This little pipe lays argon over a hot laser seam, the shortest in a row of four. It leans 30° from plumb. Its upper end presses 12 mm deep into an 11.91 mm bore in an aluminium holder, and the floor of that bore is 85.5 mm above the level where the row ends, close over the work.

The gas comes in through a 4.4 mm feed bore and should leave slowly, spread evenly over the surface. The mouth sees radiant heat and spatter. One goes on each robot, 200 a year.

Copper carries heat away from the mouth, and weld spatter doesn't stick to it easily. Stock tube of 12 × 1.5 fits the holder with 0.09 of grip, so there's nothing to turn or braze: two saw cuts make the part.

The upper cut is square. The lower one is aslant by 30°, so the mouth lies level over the seam and the gas comes out at one height all round. Along its axis the tube is 85.5/cos 30° = 98.8 mm long.

The 9 mm bore has about four times the area of the 4.4 mm feed, so the gas slows to a quarter of its speed before it reaches the weld and is less likely to drag air in.

The model, in build123d:

```python
"""Comb tube 1, drawn upright: z runs up its axis from the middle of the slanted mouth to the square end."""

import math
from build123d import *

def cos(angle):
    return math.cos(math.radians(angle))


COMB_AT, COMB_LEAN, COMB_T, COMB_END = (53, -314), 30, 22, -416
COMB_TUBES, TUBE_D, TUBE_WALL, TUBE_SEAT = (-26, -13, 0, 13), 12, 1.5, -4


def point(place, *at):
    return (place * Pos(*at)).position


def outline_of(corners, plane=Plane.XY):
    """A face through corners (u, v) or (u, v, radius)."""
    face = Face(Wire.make_polygon([c[:2] for c in corners]))
    for corner in corners:
        if len(corner) > 2:
            face = face.fillet_2d(corner[2], [face.vertices().sort_by_distance(corner[:2])[0]])
    return plane * (face if face.normal_at().Z > 0 else -face)


def spun(corners):
    """The body that the section (r, z) sweeps about z."""
    return Solid.revolve(outline_of(corners, Plane.XZ), 360, Axis.Z)


def sleeve(bore, d, z0, z1):
    return spun([(bore / 2, z0), (d / 2, z0), (d / 2, z1), (bore / 2, z1)])


COMB = Pos(COMB_AT[0], COMB_T / 2, COMB_AT[1]) * Rot(0, -COMB_LEAN, 0) * Rot(90, 0, 0)  # its y runs up the tubes


def comb_tube_length(k):
    """All four end level, just above the work."""
    return round((point(COMB, COMB_TUBES[k], TUBE_SEAT, 0).Z - COMB_END) / cos(COMB_LEAN), 1)


d = TUBE_D
wall = TUBE_WALL
length = comb_tube_length(0)
mitre = COMB_LEAN

with BuildPart() as tube:
    add(sleeve(d - 2 * wall, d, -d, length))
    split(bisect_by=Plane(Rot(0, mitre, 0)))

result = tube.part
```
